We need a splash-proof housing for the electronics behind a motor. Datum: the motor shield's rear face on the axis; distances run backwards, y up.

- Shield: spigot 87.9 × 3, dowel 3 mm at (0, −49.8), holes for M5 × 120 at (±41.5, ±28.5); the screws must enter the motor 15 past the datum.
- Cover at 160: M4 holes (±28.5, ±43), same dowel position.
- Foam gaskets, 1.5 thick, at both ends.
- Receptacles on top, at most 20 proud: at 128.5, shell 38.1, flange 44.4, M3 on a 34.9 square; at 81.5, shell 34.9, flange 41.3, M3 on 31.75. The taller shell rises 20.6 from its flange; clamped gasket 0.8.
- Earth screw M4: on top, at 45.5, 5 aside.
- Board carrier: 45 wide, lower edges chamfered 2, underside y −44.5, M4 from below at 62, 119, 141; 30 W. Boards 68 wide at y −32 and 76 wide at y −5.
- The screws through top and underside have O-rings under their heads.

Outline: 106.7 square, clear of 9.45 radius about an 88.9 square. 400 a year.

The room has one section from end to end, so a 6063 extrusion gives it, the cooling grooves and the screw passages in one go; only the ends, top and underside need machining.

With the flanges outside, the taller receptacle would exceed 20 mm. I clamp them from inside under a 3.5 mm deck, and it stands 20.6 − 3.5 − 0.8 = 16.3 proud. A bay 46 wide gives the flanges a flat ceiling and the carrier a flat floor. Between its grooves the floor is 8.85 thick and takes countersunk heads. The sides and underside have three pairs of grooves 6 deep; the top keeps only the outermost, as the others would cut through the deck.

The M5 screws sit in counterbores 55 deep, which leaves 105 under the head and 15 beyond the front face. The wall beside them thins to 1.5 mm towards the room and 1.35 towards the outermost side groove. Rebates 1 deep squeeze the foam by a third when metal meets metal. The rear one cuts up to 0.9 into the M5 counterbores, so the foam's seat beside them is only 1.5 wide.

The part in build123d (millimetres):

```python
"""Controller housing.

z = 0 is the shield's rear face, on the axis; y is up and z runs forwards, so the housing lies between z = 0 and z = -160.
Stations (X_..., the receptacles' x and the first figure of EARTH_AT) are measured from the motor's mounting face,
208 ahead of the shield's rear face, and are negative behind it. SINK_SCREWS count from X_BOARDS.
"""

import math
from build123d import *

FRAME = 106.7  # NEMA 42 square
FACE_W = 70  # each ribbed face, between the corner channels
FLANGE_T = 12
HOUSING_L = 190
SHIELD_T = 6
CASE_L = 160
GROOVE_W, GROOVE_AT, RIB_R = 4, (13, 21, 29), 0.5
CASE_GROOVES = (6, 6, 6)
DECK_GROOVES = (0, 0, 6)
BOLT_SQUARE = 88.9
CHANNEL_R = (BOLT_SQUARE - FACE_W) / 2  # the channels are concentric with the bolts
TAP_DRILL = {2.5: 2.05, 3: 2.5, 4: 3.3, 5: 4.2}
PITCH = {2.5: 0.45, 3: 0.5, 4: 0.7, 5: 0.8}
CLEAR = {3: 3.4, 4: 4.5, 5: 5.5}
CSK_D = 9.2  # sinks an ISO 10642 M4 head 0.1 under the face
CORNER_A, CORNER_B = 28.5, 41.5  # two screws flank each corner channel
END_SCREWS = [(sx * CORNER_A, sy * CORNER_B) for sx, sy in ((1, 1), (-1, 1), (-1, -1), (1, -1))]
TIE_SCREWS = [(sx * CORNER_B, sy * CORNER_A) for sx, sy in ((1, 1), (-1, 1), (-1, -1), (1, -1))]
PLATE_B = 43  # the M4 screws of shield and cover stand further out, clear of the gaskets
PLATE_SCREWS = [(x, math.copysign(PLATE_B, y)) for x, y in END_SCREWS]
HEAD_BORE = 9
TIE_DEPTH = 55
PLATE_THREAD = 11
DOWEL_AT = (0, -49.8)
DOWEL_D = 3
DOWEL_DRILL, DOWEL_SLIP, DOWEL_DEPTH = 2.8, 3.2, 7  # drilled for reaming; in the housings
REAM_ALLOWANCE = DOWEL_D - DOWEL_DRILL
REBATE_DEPTH = 1
REBATE_W = 2
REBATE_R = 46.7
X_HOUSING = -FLANGE_T
X_SHIELD = X_HOUSING - HOUSING_L
X_CASE = X_SHIELD - SHIELD_T
BACK_REGISTER_D, BACK_REGISTER_L, BACK_LEAD_IN = 88, 3.5, 0.3  # in the controller housing
ROOM_R, ROOM_W, ROOM_H, ROOM_CORNER, ROOM_FILLET = 43, 71, 74, 4, 1.5
BAY_W, DECK_T, FLOOR_Z = 46, 3.5, -44.5  # flat ceiling for the receptacles, flat floor for the heat sink
SIGNAL = dict(x=-336.5, thread=38.1, lip=35.5, bore=29.5, high=20.6, square=34.9, flange=44.4, back=33)  # MS3102 shell 24, 1 1/2-18 UNEF
POWER = dict(x=-289.5, thread=34.9, lip=32.5, bore=29, high=19.05, square=31.75, flange=41.3, back=29)  # MS3102 shell 22, 1 3/8-18 UNEF
SHELL_CLEAR = 0.4
EARTH_AT = (-253.5, -5)  # flush earth screw in the deck; it draws the lug's teeth into bare metal
CEILING_Z = FRAME / 2 - DECK_T
X_BOARDS = -305
SINK_SCREWS = (-44, -22, 35)
DOWN = (Align.CENTER, Align.CENTER, Align.MAX)


def square(side):
    return [(sx * side / 2, sy * side / 2) for sx, sy in ((1, 1), (-1, 1), (-1, -1), (1, -1))]


def drill_depth(size, thread):
    """The full diameter of a tap drill goes two pitches past the thread."""
    return thread + 2 * PITCH[size]


def tapped(size, thread):
    """A blind tapped hole down from z = 0: thread, tap drill and its point."""
    r, deep = TAP_DRILL[size] / 2, drill_depth(size, thread)
    with BuildPart(mode=Mode.PRIVATE) as hole:
        revolve(section([(0, 0), (size / 2, 0), (size / 2, -thread), (r, -thread), (r, -deep), (0, -deep - r * math.tan(math.radians(20)))]), Axis.Z)
    return hole.part


def drilled(d, deep):
    """A blind hole down from z = 0, with the drill's point."""
    with BuildPart(mode=Mode.PRIVATE) as hole:
        revolve(section([(0, 0), (d / 2, 0), (d / 2, -deep), (0, -deep - d / 2 * math.tan(math.radians(20)))]), Axis.Z)
    return hole.part


def reamed(d, deep):
    """A blind hole for a dowel down from z = 0: reamed to deep, and drilled 1 further."""
    with BuildPart(mode=Mode.PRIVATE) as hole:
        add(drilled(d - REAM_ALLOWANCE, deep + 1))
        Cylinder(d / 2, deep, align=DOWN)
    return hole.part


def section(points):
    """Half of a turned piece, as (radius, z)."""
    with BuildSketch(Plane.XZ, mode=Mode.PRIVATE) as half:
        Polygon(*points, align=None)
    return half.sketch


def facing(z, way):
    """The plane of an end face."""
    return Plane((0, 0, z), x_dir=(1, 0, 0), z_dir=(0, 0, way))


def body_outline(sides=(), top=()):
    """The square with its four corner channels, and grooves of the given depths."""
    with BuildSketch(mode=Mode.PRIVATE) as outline:
        Rectangle(FRAME, FACE_W)
        Rectangle(FACE_W, FRAME)
        fillet(outline.vertices().sort_by_distance((0, 0, 0))[:4], CHANNEL_R)
        for turn, depths in ((0, top), (90, sides), (180, sides), (270, sides)):
            for at, depth in zip(GROOVE_AT, depths):
                if depth:
                    with Locations(Rot(Z=turn)), Locations((-at, FRAME / 2), (at, FRAME / 2)):
                        Rectangle(GROOVE_W, 2 * depth, mode=Mode.SUBTRACT)
        fillet([v for v in outline.vertices() if max(abs(v.X), abs(v.Y)) > BOLT_SQUARE / 2 + 0.1], RIB_R)
    return outline.sketch


def controller_room():
    with BuildSketch(mode=Mode.PRIVATE) as room:
        Rectangle(ROOM_W, ROOM_H)
        with Locations((0, (CEILING_Z + FLOOR_Z) / 2)):
            Rectangle(BAY_W, CEILING_Z - FLOOR_Z)
        add(Circle(ROOM_R, mode=Mode.PRIVATE) & Rectangle(FRAME, ROOM_W, mode=Mode.PRIVATE))
        corners = [v for v in room.vertices() if abs(abs(v.X) - ROOM_W / 2) + abs(abs(v.Y) - ROOM_H / 2) < 0.01]
        fillet([v for v in room.vertices() if v not in corners], ROOM_FILLET)
        fillet([v for v in room.vertices() if abs(abs(v.X) - ROOM_W / 2) + abs(abs(v.Y) - ROOM_H / 2) < 0.01], ROOM_CORNER)
    return room.sketch


def rebate_outline(play=0.0):
    """The outer edge of the gaskets' seats in the controller housing."""
    w = REBATE_W - play
    with BuildSketch(mode=Mode.PRIVATE) as outline:
        RectangleRounded(ROOM_W + 2 * w, ROOM_H + 2 * w, ROOM_CORNER + w)
        with Locations((0, (CEILING_Z + FLOOR_Z) / 2)):
            RectangleRounded(BAY_W + 2 * w, CEILING_Z - FLOOR_Z + 2 * w, ROOM_FILLET + w)
        add(Circle(REBATE_R - play, mode=Mode.PRIVATE) & Rectangle(FRAME, ROOM_H, mode=Mode.PRIVATE))
    return outline.sketch


def case_wall(x, y=0, side=1):
    """A place on the controller housing's deck (side 1) or underside (-1), at station x."""
    return Plane((y, side * FRAME / 2, x - X_CASE), x_dir=(0, 0, 1), z_dir=(0, side, 0))


r = BACK_REGISTER_D / 2
with BuildPart() as case:
    with BuildSketch():
        add(body_outline(CASE_GROOVES, DECK_GROOVES))
        add(controller_room(), mode=Mode.SUBTRACT)
        with Locations(*TIE_SCREWS):
            Circle(CLEAR[5] / 2, mode=Mode.SUBTRACT)
    extrude(amount=CASE_L, dir=(0, 0, -1))
    for z in (0, REBATE_DEPTH - CASE_L):
        extrude(Pos(Z=z) * rebate_outline(), amount=REBATE_DEPTH, dir=(0, 0, -1), mode=Mode.SUBTRACT)
    revolve(section([(0, -REBATE_DEPTH), (r + BACK_LEAD_IN, -REBATE_DEPTH), (r, -REBATE_DEPTH - BACK_LEAD_IN), (r, -BACK_REGISTER_L), (0, -BACK_REGISTER_L)]), Axis.Z, mode=Mode.SUBTRACT)
    with Locations(DOWEL_AT):
        add(drilled(DOWEL_SLIP, DOWEL_DEPTH), mode=Mode.SUBTRACT)
    with Locations(DOWEL_AT), Locations(facing(-CASE_L, -1)):
        add(reamed(DOWEL_D, DOWEL_DEPTH - 1), mode=Mode.SUBTRACT)
    with Locations(facing(-CASE_L, -1)):
        with Locations(*TIE_SCREWS):
            Cylinder(HEAD_BORE / 2, TIE_DEPTH, align=DOWN, mode=Mode.SUBTRACT)
        with Locations(*PLATE_SCREWS):
            add(tapped(4, PLATE_THREAD), mode=Mode.SUBTRACT)
    for shell in (SIGNAL, POWER):
        with Locations(case_wall(shell["x"])):
            Hole((shell["thread"] + SHELL_CLEAR) / 2, DECK_T + 1)
            with Locations(*square(shell["square"])):
                Hole(CLEAR[3] / 2, DECK_T + 1)
    with Locations(case_wall(*EARTH_AT)):
        CounterSinkHole(CLEAR[4] / 2, CSK_D / 2, DECK_T + 1, 90)
    with Locations(*[case_wall(X_BOARDS + x, side=-1) for x in SINK_SCREWS]):
        CounterSinkHole(CLEAR[4] / 2, CSK_D / 2, FRAME / 2 + FLOOR_Z + 1, 90)

result = case.part
```
